- Front half of a walking robot's pelvis. With a rear half, it holds three joint modules; the halves meet on the upright plane through all three axes.
- Datum: a point on the waist axis, 6 mm under the waist output's face.
- Modules: 79 mm diameter. The housing starts 6 mm behind the output face and is 57 mm long with its cover. Its face has twelve M3 threads on a 73.5 mm circle, and its side an M5 thread 27.8 mm behind the output face. In front of the housing turns a 57 mm hub, and the part bolted to that reaches 1.2 mm behind the output face.
- Waist module: upright, output up. Hip modules: 102.7 mm below the datum, output faces 64.5 mm to each side, looking outward.
- A front cover is screwed on at 51 mm down, 48 mm to each side, 36 mm forward.
- The turning column above has a groove underneath, 60 to 78 mm in diameter and up to 4.5 mm above the output face. A bridge at the column's back parts the groove's two ends. Its ends must stop the waist.
- Loads: 88 N m from each module; 343 N body weight on either hip.
- Indoors. 4,000 a year.

The shape is a tee of two half drums, hollow and full of seats, so at 4,000 a year I die-cast it in A380 and machine only the seats and holes. The drum walls are 3 mm. The end walls, which the draft thins to 3 mm at the foremost screws, are 4 mm at the parting, because they carry the modules: each module has twelve M3 screws, six of them in this half. At 88 N m each takes 88 / (12 x 0.03675) = 200 N. One M5 a module holds the housing's side.

The hip modules lie back to back, 3 mm apart, which keeps the hips narrow. Four M4 threads take the screws from the rear half, and two posts carry the cover.

A cast lug, 11 mm wide, stands up from the collar into the column's groove. At the waist's stall it takes 88 / 0.034 = 2.6 kN, about 4 mm above its root. The root is 10.5 mm wide and 5.7 mm thick, so that makes 2,600 x 4 / (5.7 x 10.5² / 6) = 99 MPa in bending. The two screws beside it are sunk with an 8 mm countersink, which clears its flanks by 0.25 mm. One that opens to 9.7 mm would nick them 0.6 mm deep just above the root, and leave 9.3 mm between two sharp notches. It won't survive a crash at full speed, so the controller has to stop the waist first.

CAD program (build123d, mm):

```python
"""Pelvis front half. The origin is the datum on the waist axis; X is up, Y to the robot's right and Z forward, out of the parting plane."""

import math
from collections import defaultdict, namedtuple
from dataclasses import dataclass, field
from functools import partial
from build123d import *
from build123d.topology import SkipClean

X, Y, Z = Vector(1, 0, 0), Vector(0, 1, 0), Vector(0, 0, 1)
HIP_OUT, HIP_DOWN = 64.5, 102.7
WAIST_UP = 6
SIDES = ("left", "right")


def spot(at, z=Z, x=None):
    """A place with its Z along z."""
    return Plane(at, x_dir=x, z_dir=z).location


PITCH = {2: 0.4, 2.5: 0.45, 3: 0.5, 4: 0.7, 5: 0.8, 6: 1}
CLEAR = {2: 2.4, 2.5: 2.9, 3: 3.4, 4: 4.5, 5: 5.5, 6: 6.6}
CAP_HEAD = {2: 3.8, 2.5: 4.5, 3: 5.5, 4: 7, 5: 8.5, 6: 10}
SUNK_HEAD = 2.24
SINK_OVER = 0.64  # a countersink's cutter reaches so far past the head all round: it is 8 wide for M3, which clears the waist's stop
LENGTHS = (4, 5, 6, 8, 10, 12, 14, 16, 20, 25, 30, 35, 40)
POINT = 0.18  # a 140 degree drill's point, in diameters
Cut = namedtuple("Cut", "kind at along d depth")


def cut(kind, at, along, d, depth=0):
    return Cut(kind, Vector(at), Vector(along).normalized(), d, depth)


def core_size(d):
    return round(d - PITCH[d], 2)


def spun(profile, place=Location()):
    """The solid of a profile (r, z) about the Z of a place."""
    outline = Wire.make_polygon([(r, 0, z) for r, z in profile])
    return Solid.revolve(Face(outline), 360, Axis.Z).moved(place)


def tool_shape(c):
    """What a machined feature takes away."""
    r, deep = c.d / 2, c.depth
    if c.kind == "sink":
        profile = [(0, -1.5), (r + SINK_OVER, -1.5), (r + SINK_OVER, -SINK_OVER), (0, r)]
    elif c.kind == "tap":
        core, end = core_size(c.d) / 2, deep + 2.5 * PITCH[c.d]
        profile = [(0, 0), (r, 0), (r, deep), (core, deep), (core, end), (0, end + 2 * core * POINT)]
    else:
        profile = [(0, 0), (r, 0), (r, deep), (0, deep + (c.d * POINT if c.kind in ("drill", "ream") else 0))]
    return spun(profile, spot(c.at, c.along))


def machine(cuts):
    """Takes machined features out of the part being built."""
    if cuts:
        add([tool_shape(c) for c in cuts], mode=Mode.SUBTRACT, clean=False)


def circle_of(count, diameter, start=0):
    return [Vector(diameter / 2, 0, 0).rotate(Axis.Z, start + 360 * k / count) for k in range(count)]


def length_for(grip, most):
    """The longest stock screw that goes through a grip and no further than most into its thread."""
    return max(n for n in LENGTHS if n <= grip + most + 1e-6)


def sunk_hole(at, along, d, depth):
    """A countersunk clearance hole whose screw has the top of its head at at."""
    return [cut("drill", Vector(at) - Vector(along) * 0.5, along, CLEAR[d], depth + 0.5), cut("sink", at, along, SUNK_HEAD * d)]


DRAFT = math.tan(math.radians(1.6))  # upright walls lean by it


def feature(build):
    """A body that is named by its sizes now and built when its piece is made."""
    return lambda *sizes, **more: partial(build, *sizes, **more)


@feature
def post(x, y, r, low, high, edge=0, grows=False, draft=DRAFT):
    """An upright cone of radius r at low that narrows by the draft (or grows), with a round edge at its top."""
    top = r + (high - low) * draft * (1 if grows else -1)
    cone = spun([(0, low), (r, low), (top, high), (0, high)], Pos(x, y))
    return cone.fillet(edge, cone.edges().group_by(Axis.Z)[-1]) if edge else cone


def outline_edges(corners, z, inset=0):
    """The arcs and lines of a closed outline through corners (x, y, radius), anticlockwise, moved inward by inset."""
    points, edges = [Vector(c[0], c[1], z) for c in corners], []
    for before, here, after, c in zip(points[-1:] + points[:-1], points, points[1:] + points[:1], corners):
        a, b = (before - here).normalized(), (after - here).normalized()
        half, convex = math.radians(a.get_angle(b)) / 2, math.copysign(1, b.cross(a).Z)
        middle, r = (a + b).normalized(), max(c[2] - convex * inset, 0.3)
        here += middle * (convex * inset / math.sin(half))
        edges.append((here + a * (r / math.tan(half)), here + middle * (r / math.sin(half) - r), here + b * (r / math.tan(half))))
    return [e for one, other in zip(edges, edges[1:] + edges[:1]) for e in (Edge.make_three_point_arc(*one), Edge.make_line(one[2], other[0]))]


def rounded_outline(corners, z, inset=0):
    return Wire(outline_edges(corners, z, inset))


@feature
def stack(*layers, smooth=False):
    """A loft through outlines, each (corners, height, inset)."""
    return Solid.make_loft([rounded_outline(*layer) for layer in layers], ruled=not smooth)


def block(corners, low, high, grows=False):
    """An outline raised from low to high, narrowing by the draft (or growing)."""
    return stack((corners, low, 0), (corners, high, (high - low) * DRAFT * (-1 if grows else 1)))


def oblong(x0, x1, y0, y1, r=1):
    return [(x0, y0, r), (x1, y0, r), (x1, y1, r), (x0, y1, r)]


def both_sides(half):
    """An outline that is symmetric about X, from its corners at negative y, in rising x."""
    return half + [(x, -y, r) for x, y, r in half[::-1] if y]


@feature
def trough(at, along, r, start, end, edge=0, base=-0.5):
    """Half a round bar that lies in the parting plane, from start to end along its axis, with draft on its ends."""
    profile = [(0, start), (r, start + r * DRAFT), (r, end - r * DRAFT), (0, end)]
    if edge:
        profile[1:3] = [(r - edge, profile[1][1]), (r, profile[1][1] + edge), (r, profile[2][1] - edge), (r - edge, profile[2][1])]
    bar = spun(profile, spot(at, along, -Z))
    return bar.split(Plane.XY.offset(base), Keep.TOP)


@feature
def drum_half(at, along, r, start, end, base=-0.5, edge=0):
    """The same with flat ends that lean in."""
    ends = block(oblong(start, end, -r - 3, r + 3), base, r + 1)().moved(spot(at, Z, along))
    rim = [(r - edge - 1, start - 1), (r, start + edge), (r, end - edge), (r - edge - 1, end + 1)] if edge else [(r, start - 1), (r, end + 1)]
    return (spun([(0, start - 1), *rim, (0, end + 1)], spot(at, along, -Z)) & ends).solid()


@feature
def rib(at, along, start, end, wide, high=60):
    """A wall across an axis, from start to end along it, that thickens toward its root."""
    return block(oblong(start, end, -wide, wide, 0.6), -1, high, grows=True)().moved(spot(at, Z, along))


@feature
def channel(at, along, start, end, wide, high):
    """A way along an axis, from the parting up to the height high."""
    return block(oblong(start, end, -wide, wide, 1.5), -0.35, high)().moved(spot(at, Z, along))


@dataclass
class Shell:
    """A die casting or moulding, by the bodies that form it, and what is machined afterwards."""
    outer: list = field(default_factory=list)  # stands on the parting
    room: list = field(default_factory=list)  # the hollow that the core forms
    lugs: list = field(default_factory=list)  # bosses and ribs that stand in the hollow
    ways: list = field(default_factory=list)  # openings and rough seats that the core forms
    dents: list = field(default_factory=list)  # recesses that the cavity forms
    cuts: list = field(default_factory=list)


def built(features):
    return [f() for f in features]


def room_of(shell):
    """The hollow, with the bosses and ribs left standing in it."""
    rooms = built(shell.room)
    with SkipClean():
        room = rooms[0].fuse(*rooms[1:]) if rooms[1:] else rooms[0]
        return list((room.cut(*built(shell.lugs)) if shell.lugs else room).solids())


MADE_SHELLS = {}


@dataclass(frozen=True)
class Module:
    name: str
    case: float  # outside diameter
    nose: float  # how far the output hub stands out of the housing
    hub: tuple  # pilot diameter, its length, clamp groove's diameter, its width
    bolts: tuple  # output screws: size, circle, thread depth, count
    dowels: tuple  # the angles of the dowels between them, which leave a link one way to go on
    roller: tuple  # crossed roller bearing: bore, outside, width
    retainer: tuple  # its threaded ring: length, bore, holes for the pin socket
    gear: tuple  # ring gear: outside, pitch diameter, length; face width of the first stage
    planets: int  # in the output stage
    carrier: tuple  # screws from flange to carrier: size, circle; between them its drive pins: diameter, length, circle
    stator: tuple  # outside, bore, length, end winding
    rotor: float  # the magnet rotor's bore
    bearing: tuple  # rotor bearings: name, bore, outside, width
    tube: tuple  # cable guard: outside, wall
    shank: tuple  # the sun's, through both rotor bearings: its hexagon across flats; its DIN 471 circlip's size, groove, thickness and width over the eyes
    lip: float  # in front of the rotor bearings, round the sun's collar
    tracks: tuple  # radii of the nonius and the master track on the output's encoder disc
    board: float  # driver board's thickness
    eye: float  # its cable hole
    bridge: tuple  # where its first half bridge lies; length and width of the gap pad on it
    sockets: tuple  # along X: the mouths of its inlet and of the onward socket, if it has one
    pigtail: tuple  # where an onward harness is soldered in
    port: float  # the width of the way for the plugs
    lid: float
    front: tuple  # tapped holes in the housing's face: size, count, circle
    mount: float  # tapped holes in its side
    idler: tuple  # bearing on the cover's stub: name, bore, outside, width
    cheek: float  # thickness of a fork's cheek

    roller_at = property(lambda m: m.nose + m.retainer[0])
    gear_at = property(lambda m: m.roller_at + m.roller[2])
    wall_at = property(lambda m: m.gear_at + m.gear[2])
    stator_at = property(lambda m: m.wall_at + MID_WALL + 0.3)
    stack_at = property(lambda m: m.stator_at + m.stator[3])
    stack_end = property(lambda m: m.stator_at + m.stator[2] - m.stator[3])
    bearing_at = property(lambda m: m.wall_at + m.lip)
    bearing_end = property(lambda m: m.bearing_at + 2 * m.bearing[3])
    board_at = property(lambda m: m.stator_at + m.stator[2] + 0.7)
    skirt_at = property(lambda m: m.board_at + m.board)
    lid_at = property(lambda m: m.skirt_at + CHAMBER)
    length = property(lambda m: m.lid_at + m.lid)
    mount_at = property(lambda m: m.wall_at - m.mount / 2 - 1.2)
    encoder_at = property(lambda m: m.board_at - ENCODER_GAP)  # the faces of both encoder rings
    disc = property(lambda m: round(2 * m.tracks[1] + 2.7))  # the output's encoder disc
    pad_thick = property(lambda m: CHAMBER - TRANSISTOR_HIGH)
    thread = property(lambda m: m.roller[1] + 2)
    recess_at = property(lambda m: m.encoder_at - DISC_THICK - 0.4)  # the floor of the rotor hub's recess for that disc
    clip_at = property(lambda m: m.recess_at - m.shank[3] - CLIP_LAND)  # the face that the circlip bears on
    lock = property(lambda m: round((m.gear[0] + m.gear[1]) / 4, 1))  # the tip of the set screw that keys the ring gear, from the axis
    half = property(lambda m: (m.length - INSET) / 2)  # half the width of a barrel that holds it
    face = property(lambda m: m.half + INSET)  # its output face, from that barrel's middle
    fork = property(lambda m: m.half + SIDE_GAP)  # a cheek's inner face, likewise


MID_WALL = 1.5
CHAMBER = 5
INSET, SIDE_GAP = 2, 0.8
ENCODER_GAP = 1.3
DISC_THICK = 1
TRANSISTOR_HIGH = 1
CLIP_LAND = 1.1
LARGE = Module("Large", case=79, nose=6, hub=(57, 0, 0, 0), bolts=(4, 42, 8, 8), dowels=(90, 180, 270), roller=(50, 66, 8), retainer=(2.5, 57.5, 3), gear=(63, 57, 15, 3), planets=4, carrier=(4, 43, 5, 5, 36),
               stator=(75, 57, 21, 2), rotor=47, bearing=("6802", 15, 24, 5), tube=(8, 0.4), shank=(13, 13, 12.4, 1, 20.8), lip=1, tracks=(9.44, 13.04),
               board=1.6, eye=11, bridge=(11, 16.5, 18, 6), sockets=(25, -12), pigtail=(-26, 3), port=34, lid=1.4, front=(3, 12, 73.5), mount=5, idler=("6803", 17, 26, 5), cheek=9.7)


def front_holes(m):
    return circle_of(m.front[1], m.front[2], 180 / m.front[1])


STOCK = 0.4  # cast on every face that is machined
LEG_WALL = 3
BOSS_WALL, HEAD_ROOM = 1.7, 0.35
HIGH = 70  # above every half
Screw = namedtuple("Screw", "standard d length place")


@dataclass
class Link:
    name: str
    place: Location  # the parting's frame in the link's own
    halves: dict
    titles: tuple = ("inner half", "outer half")
    screws: dict = field(default_factory=lambda: defaultdict(list))  # by what they fasten


def clamshell(name, place, outer, room, **more):
    return Link(name, place, {s: Shell(list(outer), list(room)) for s in (1, -1)}, **more)


def on_half(s, v):
    """A point or direction of a half's drawing, in the link."""
    return Vector(Vector(v).X, Vector(v).Y, s * Vector(v).Z)


def screw_in(link, s, job, standard, d, length, head, out):
    link.screws[job].append(Screw(standard, d, length, spot(on_half(s, head), on_half(s, out))))


def tie(link, x, y, d, seat=6, head=-1, grip=2, web=0, notch=0):
    """A cap screw across the parting: a well and boss in one half, a tapped boss in the other. web: how far that one runs on into the wall; notch: the well, out through it."""
    well, length = CAP_HEAD[d] / 2 + HEAD_ROOM, length_for(seat, grip * d + 0.5)
    over, under = link.halves[head], link.halves[-head]
    upright = lambda r, low, on: block(oblong(x - r, x + r, y - r - on * (y < 0), y + r + on * (y > 0), r - 0.2), low, HIGH, grows=True) if on else post(x, y, r, low, HIGH, grows=True)
    over.lugs.append(upright(well + BOSS_WALL - 0.2, -1, notch))
    over.dents.append(upright(well, seat, notch))
    over.ways += [post(x, y, CLEAR[d] / 2 - STOCK, -0.25, seat + 0.2)] * (d > 3)
    over.cuts.append(cut("drill", (x, y, 0), Z, CLEAR[d], seat + 0.5))
    under.lugs.append(upright(d / 2 + BOSS_WALL, -1, web))
    under.ways += [post(x, y, core_size(d) / 2 - STOCK, -0.25, length - seat)] * (d > 4)
    under.cuts.append(cut("tap", (x, y, 0), Z, d, length - seat + 0.6))
    screw_in(link, head, "ties", "ISO4762", d, length, (x, y, seat), Z)


def side_screw(link, m, face, out, crown, boss=True, root=-1, job="mount"):
    """Each half is screwed into the side of a module's housing. Under a high crown the screw sits in a well, close to the housing."""
    at, d, most = Vector(face) - Vector(out) * m.mount_at, m.mount, (m.case - m.gear[0]) / 2 - 0.6
    for s, half in link.halves.items():
        if crown - m.case / 2 > 2 * d:
            standard, top, well = "ISO4762", m.case / 2 + 5.5, CAP_HEAD[d] / 2 + HEAD_ROOM
            half.lugs.append(post(at.X, at.Y, well + BOSS_WALL, root, HIGH, grows=True))
            half.dents.append(post(at.X, at.Y, well, top, HIGH, grows=True))
            half.cuts.append(cut("drill", at + Z * (m.case / 2 - 0.5), Z, CLEAR[d], top - m.case / 2 + 1))
        else:
            standard, top = "ISO10642", crown
            half.lugs += [post(at.X, at.Y, 1.12 * d + 0.8, root, HIGH, grows=True)] * boss
            half.cuts += sunk_hole(at + Z * top, -Z, d, top - m.case / 2 + 0.5)
        screw_in(link, s, f"{job} {s}", standard, d, length_for(top - m.case / 2, most), at + Z * top, Z)


def face_screws(link, m, face, out, job="front"):
    """Each half's end wall is screwed to the face of a module's housing."""
    for s, half in link.halves.items():
        half.ways.append(trough(face, -out, m.hub[0] / 2 + 0.8, 0, m.nose + 2))
        for p in (p for p in front_holes(m) if p.X > 1):
            sunk = INSET + p.X * DRAFT + 0.15
            head = face + Z * p.X + Z.cross(out) * p.Y - out * sunk
            half.cuts += sunk_hole(head, -out, m.front[0], m.nose - sunk + 0.5)
            screw_in(link, s, f"{job} {s}", "ISO10642", m.front[0], length_for(m.nose - sunk, 2 * m.front[0] + 0.2), head, out)


def walled_cradle(link, m, face, out, crown, wide=60, job="mount"):
    """A module lies in the parting, screwed to an end wall in front of it, and the link is shut behind it. The twelve screws in the wall carry the torque and the pull; each half has one in the housing's side too."""
    face, out = Vector(face), Vector(out)
    for half in link.halves.values():
        half.lugs += [rib(face, -out, 0, m.mount_at + 0.5, wide), rib(face, -out, m.lid_at - 11, m.lid_at - 8, wide)]
        half.ways.append(drum_half(face, -out, m.case / 2 - STOCK, m.nose + STOCK, m.length + 1))
        half.cuts.append(cut("shoulder", face - out * m.nose, -out, m.case, m.length + 0.5 - m.nose))
    face_screws(link, m, face, out, job)
    side_screw(link, m, face, out, crown, job=job)


LEG_R = 45
BODY_PLACE = spot((0, 0, 0), X, Z)
COLLAR_TOP = WAIST_UP - INSET
PELVIS_POSTS = ((-51, 48), (-51, -48))
POST_HIGH = 36
WAIST_LUG = (11, 4, 31.3, 37, 1.3)  # the waist's stop, on the collar's front: width, height over the flange, its inner and outer face from the axis, bevel


def pelvis_frame():
    m, side, hip = LARGE, HIP_OUT - INSET, (-HIP_DOWN, 0, 0)
    flange = both_sides([(-154, -21, 5), (-135, -36, 5), (-66, -54, 3), (-32.5, -54, 5), (-31.5, -40, 2)])
    link = clamshell("Pelvis", BODY_PLACE, [drum_half((0, 0, 0), X, LEG_R, -85, COLLAR_TOP, 0, 2.5), drum_half(hip, Y, 46, -side, side, 0, 2.5), block(flange, 0, 9), *(post(x, y, 5, 0, POST_HIGH) for x, y in PELVIS_POSTS)],
                     [trough((0, 0, 0), X, LEG_R - LEG_WALL, -80, COLLAR_TOP - 4), trough(hip, Y, 46 - LEG_WALL, 4 - side, side - 4, base=-0.6)], titles=("front half", "rear half"))
    for half in link.halves.values():
        half.ways += [post(x, y, 2.5, -0.3, POST_HIGH - 13) for x, y in PELVIS_POSTS]
        half.cuts += [cut("tap", (x, y, POST_HIGH), -Z, 3, 6.5) for x, y in PELVIS_POSTS]
    walled_cradle(link, m, (WAIST_UP, 0, 0), X, LEG_R - 0.25, job="waist")
    wide, high, inner, outer, bevel = WAIST_LUG
    lug = oblong(COLLAR_TOP - 3, WAIST_UP + high, -wide / 2, wide / 2, 0.6)
    link.halves[1].outer.append(stack((lug, inner - 3, 0), (lug, outer - bevel, 0.25), (lug, outer, bevel)))
    link.halves[1].ways.append(channel((0, 0, 0), X, COLLAR_TOP - 0.7, WAIST_UP + high + 3, wide / 2 + 3, inner))
    for side_name, y in zip(SIDES, (-1, 1)):
        walled_cradle(link, m, (-HIP_DOWN, y * HIP_OUT, 0), Y * y, 45.75, wide=44, job=side_name)
        tie(link, -148, y * 14, 4, 8.5, grip=1.4)
        tie(link, -38.5, y * 47.5, 4, 8.5, grip=1.4)
    return link


PELVIS = pelvis_frame()
link = PELVIS
s = 1
right = False
shell = link.halves[s]
mirrored = (s < 0) != right

if id(shell) not in MADE_SHELLS:
    outer, room, ways, dents = built(shell.outer), shell.room and room_of(shell), built(shell.ways), built(shell.dents)
    with BuildPart() as piece, SkipClean():
        add(outer, clean=False)
        for hollows in filter(None, (room, ways, dents)):
            add(hollows, mode=Mode.SUBTRACT, clean=False)
        machine(shell.cuts)
    MADE_SHELLS[id(shell)] = piece.part

result = MADE_SHELLS[id(shell)].mirror(Plane.XZ) if mirrored else MADE_SHELLS[id(shell)]
```
